- Holds a spring clip beside a drone's frame; a folded rotor arm snaps into the clip for transport.
- Datum: in the plane of the beam's flat outer face, under the clip's centre. y runs along the face toward the clip's side, z away from the beam.
- Beam: its edge crosses at about y = -28, 19° askew to the part, so there is no beam under the clip. Two 4.2 mm thread-forming screws at y = -46 and -74.
- Clip: its flat back, 17 x 15 mm, sits at z = 35.1. Two 2.9 mm screws come from the beam's side at y = ±5.
- Pulling the arm out loads the clip with about 150 N along z.
- A folded propeller blade passes over the beam end: beyond y = -38 keep the part below z = 8; screw heads may stand up to z = 10.
- Dust, rain, 40 °C.
- Four per drone, 8,000 a year.

The clip stands 35.1 mm off the plane of the beam's face but can't be screwed down beneath itself, because the beam ends 28 mm to one side and the screws sit 46 and 74 mm away. Over them the blade needs a low foot. That makes a cranked arm: a flat foot, a slanting leg and a pad.

The foot is 6 mm thick and 22 mm wide. At the edge of the nearer screw's head, 42 mm from the pull, 150 × 42 / (22 × 6² / 6) gives 48 MPa. Counted across the screw hole itself it is about 66 MPa. Glass-filled nylon bears that for a short pull, even damp.

The leg is deep where it meets the pad, so one window goes through it to keep the walls near 3.5 mm. The pad is 3.5 mm thick, which suits the short clip screws.

It is injection moulded lying on its side, so outline and window come straight from the mould. A slide forms the four screw holes.

CAD program (OpenSCAD, mm):

```openscad
// Clip bracket.

$fn = 96;

BRACKET_SCREWS = [-46, -74];
BRACKET_T = 3.5;
BRACKET_FOOT = 6;
BRACKET_W = 22;
CLIP_PAD = 35.125;
SIDES = [-1, 1];
ARC_STEPS = 12;  // facets in each rounded corner
eps = 0.01;

function unit(v) = v / norm(v);

// A closed outline through counterclockwise points [x, y] or [x, y, corner radius], drawn inward by inset.
function outline(points, r, inset = 0) = [
    for (k = [0 : len(points) - 1])
        let (
            n = len(points),
            spot = [points[k][0], points[k][1]],
            before = points[(k + n - 1) % n],
            after = points[(k + 1) % n],
            a = unit(spot - [before[0], before[1]]),
            b = unit([after[0], after[1]] - spot),
            angle = atan2(cross(a, b), a * b),
            radius = sign(angle) * (len(points[k]) > 2 ? points[k][2] : r),
            centre = spot + [-a[1] - b[1], a[0] + b[0]] * radius / (1 + a * b),
            start = atan2(a[1], a[0]) - 90
        )
        for (i = [0 : ARC_STEPS])
            let (t = start + angle * i / ARC_STEPS)
            centre + (radius - inset) * [cos(t), sin(t)]
];

// An outline extruded both ways from a parting at z = 0, with draft.
module twin(points, height, r, draft) {
    sections = [
        for (z = [-height, 0, height])
            [for (p = outline(points, r, abs(z) * tan(draft))) [p[0], p[1], z]]
    ];
    n = len(sections[0]);
    polyhedron(
        points = [for (section = sections) each section],
        faces = concat(
            [[for (i = [0 : n - 1]) i]],
            [[for (i = [n - 1 : -1 : 0]) 2 * n + i]],
            [
                for (layer = [0, n], i = [0 : n - 1])
                    let (p = layer + i, q = layer + (i + 1) % n)
                    each [[p, p + n, q + n], [p, q + n, q]]
            ]
        ),
        convexity = 6
    );
}

// An arm with one window through it, sketched as (toward the clip, away from the beam).
// A folded blade lies over its foot, which bears 50 MPa as the clip lets go.
module clip_bracket_blank() {
    pad = CLIP_PAD - BRACKET_T;
    shape = [
        [-82, 0], [-26, 0], [-26, 6], [-12, pad], [13, pad], [13, CLIP_PAD],
        [-22, CLIP_PAD], [-38, BRACKET_FOOT, 2], [-82, BRACKET_FOOT]
    ];
    window = [
        [-36, BRACKET_T - 0.3], [-29.5, BRACKET_T - 0.3], [-29.5, 6.8],
        [-15.9, pad], [-20, pad]
    ];
    rotate([90, 0, 90])
        difference() {
            twin(shape, BRACKET_W / 2, 0.8, 0.6);
            twin(window, BRACKET_W / 2 + eps, 0.6, -0.6);
        }
}

module bore(y, d, depth) {
    translate([0, y, CLIP_PAD + 1 - depth])
        cylinder(d = d, h = depth);
}

difference() {
    clip_bracket_blank();
    for (y = BRACKET_SCREWS)
        bore(y, 4.5, CLIP_PAD + 2);
    for (j = SIDES)
        bore(j * 5, 3.2, 6);
}
```
